- Closes the opening in a robot's shoulder cheek, and holds a reducer inside and its motor outside.
- Datum: the cheek's outer face, 514 mm across, with a 416 mm bore. Ten M12 threads and two 16 mm dowel holes lie on a 458 mm circle. The dowel holes are reamed through plate and cheek together.
- Reducer: its fixed face lies 11 mm inside the datum, with a 316 mm register and twenty M16 threads on a 284 mm circle.
- Motor: flange face 24 mm outside the datum, 114.3 mm register, four M12 screws on a 200 mm circle. It weighs 31 kg.
- Torque between reducer and cheek: 15,500 N m at peak.
- The reducer's grease must stay in, and fresh grease must enter from outside. An O-ring in the reducer's face, 240 to 248 mm across, and one in the motor's flange, 117 to 125 mm across, seal against the plate.
- Quantity: 800 a year.

Everything here is round and shares one axis, so the plate is a stepped disc. It is 35 mm thick between reducer and motor and 20 mm at the rim. Sand-cast ductile iron comes close to that shape with its centre hole cored, so at 800 a year far less is cut away than from solid plate.

A spigot fits the 416 mm bore. The carrier sits in a recess 3 mm deep, so both registers centre the drive. Its twenty screws pass through from outside, which lets the reducer go in first.

Ten M12 screws at about 70 kN each hold 10 × 70 × 0.15 × 0.229 = 24 kN m by friction, against 15.5. Two dowels back them up. The screw heads are sunk 10 mm.

An M10 port 108 mm from the axis leads into a shallow recess, from which fresh grease reaches the reducer.

The part in FreeCAD (millimetres):

```python
"""J2 plate, for the shoulder joint. Its axis is y; the cheek's outer face lies at y = -266, and the motor's side looks toward -y."""

import math
import FreeCAD as App
import Part
from FreeCAD import Vector

LEFT = Vector(0, 1, 0)
ORIGIN = Vector(0, 0, 0)
TAP_DRILL = {12: 10.2}
CLEARANCE = {12: 13.5, 16: 17.5}
COUNTERBORE = {12: 20}


def evenly(count, first=0):
    return [first + 360 * k / count for k in range(count)]


def circle_of(y, d, angles):
    """Angles count about +y."""
    return [Vector(d / 2 * math.cos(math.radians(a)), y, -d / 2 * math.sin(math.radians(a))) for a in angles]


def drilled(spots, d, depth):
    """Round holes, entered from the motor's side."""
    return [Part.makeCylinder(d / 2, depth, spot, LEFT) for spot in spots]


def tapped(spots, m, full, depth):
    r = TAP_DRILL[m] / 2
    holes = drilled(spots, m, full)
    for spot in spots:
        holes.append(Part.makeCylinder(r, depth - full, spot + LEFT * full, LEFT))
        holes.append(Part.makeCone(r, 0, 0.6 * r, spot + LEFT * depth, LEFT))
    return holes


def sunk(spots, m, wall, depth):
    return drilled(spots, COUNTERBORE[m], depth) + drilled(spots, CLEARANCE[m], wall + 1)


def tooling(spots, wall):
    """Holes that bolt a casting to its fixture"""
    return drilled(spots, 8, wall + 1)


STOCK = 4  # on the machined faces of castings
LEAD_IN = 1
SLIP = 0.04  # off a shaft or spigot that slides into its bore
PILOT = 3  # depth of the recess that centres a reducer's carrier
MOTOR_PILOT, MOTOR_BOLTS, MOTOR_M = 114.3, 200, 12
PIN_CIRCLE = 320
CARRIER_D = PIN_CIRCLE - 4
J2_CHEEK_D, J2_CHEEK_BORE, J2_CHEEK_Y = 514, 416, -266
J2_MOTOR_Y, J2_CARRIER_Y, J2_RIM_Y = -290, -255, -286
J2_PLATE_CIRCLE = 458
J2_PLATE_SINK = 10

pilot_r = MOTOR_PILOT / 2
seat_r = CARRIER_D / 2
spigot_r = (J2_CHEEK_BORE - SLIP) / 2
recess_r, recess_y = 230 / 2, J2_CARRIER_Y - 4  # grease recess
inside = J2_CARRIER_Y + PILOT

# the cast rim widens by 0.5 up to the stock on the cheek's face
rim_r = J2_CHEEK_D / 2 - 0.5
cheek_r = rim_r + 0.5 * (J2_CHEEK_Y - J2_RIM_Y) / (J2_CHEEK_Y + STOCK - J2_RIM_Y)

# (radius, y) corners
profile = [
    (pilot_r, recess_y),
    (pilot_r, J2_MOTOR_Y + LEAD_IN),
    (pilot_r + LEAD_IN, J2_MOTOR_Y),
    (200, J2_MOTOR_Y),
    (204, J2_RIM_Y),
    (rim_r, J2_RIM_Y),
    (cheek_r, J2_CHEEK_Y),
    (spigot_r, J2_CHEEK_Y),
    (spigot_r, inside - LEAD_IN),
    (spigot_r - LEAD_IN, inside),
    (seat_r + 0.5, inside),
    (seat_r, inside - 0.5),
    (seat_r, J2_CARRIER_Y),
    (recess_r, J2_CARRIER_Y),
    (recess_r, recess_y),
]
points = [Vector(r, y, 0) for r, y in profile]
body = Part.Face(Part.makePolygon(points + points[:1])).revolve(ORIGIN, LEFT, 360)

rim = [e for e in body.Edges
       if isinstance(e.Curve, Part.Circle)
       and abs(e.Curve.Radius - rim_r) < 1e-4
       and abs(e.Curve.Center.y - J2_RIM_Y) < 1e-4]
body = body.makeFillet(5, rim)

cuts = [
    *tooling(circle_of(J2_RIM_Y, J2_PLATE_CIRCLE, evenly(20, 9)), 26),
    *tooling(circle_of(J2_MOTOR_Y - STOCK, 360, evenly(4, 45)), 44),
    # motor screws
    *tapped(circle_of(J2_MOTOR_Y, MOTOR_BOLTS, evenly(4, 45)), MOTOR_M, MOTOR_M + 8, MOTOR_M + 11),
    # plate screws
    *sunk(circle_of(J2_RIM_Y, J2_PLATE_CIRCLE, evenly(10, 18)), 12, 20, J2_PLATE_SINK),
    # dowels; with the screws' friction they hold three times the drive's peak
    *drilled(circle_of(J2_RIM_Y, J2_PLATE_CIRCLE, (72, 252)), 16, 22),
    # carrier screws
    *drilled(circle_of(J2_MOTOR_Y, 284, evenly(20)), CLEARANCE[16], J2_CARRIER_Y - J2_MOTOR_Y + 1),
    # J2 grease inlet, M10
    *drilled([Vector(0, J2_MOTOR_Y, 108)], 10, J2_CARRIER_Y - J2_MOTOR_Y),
]

result = body.cut(cuts)
Part.show(result)
```
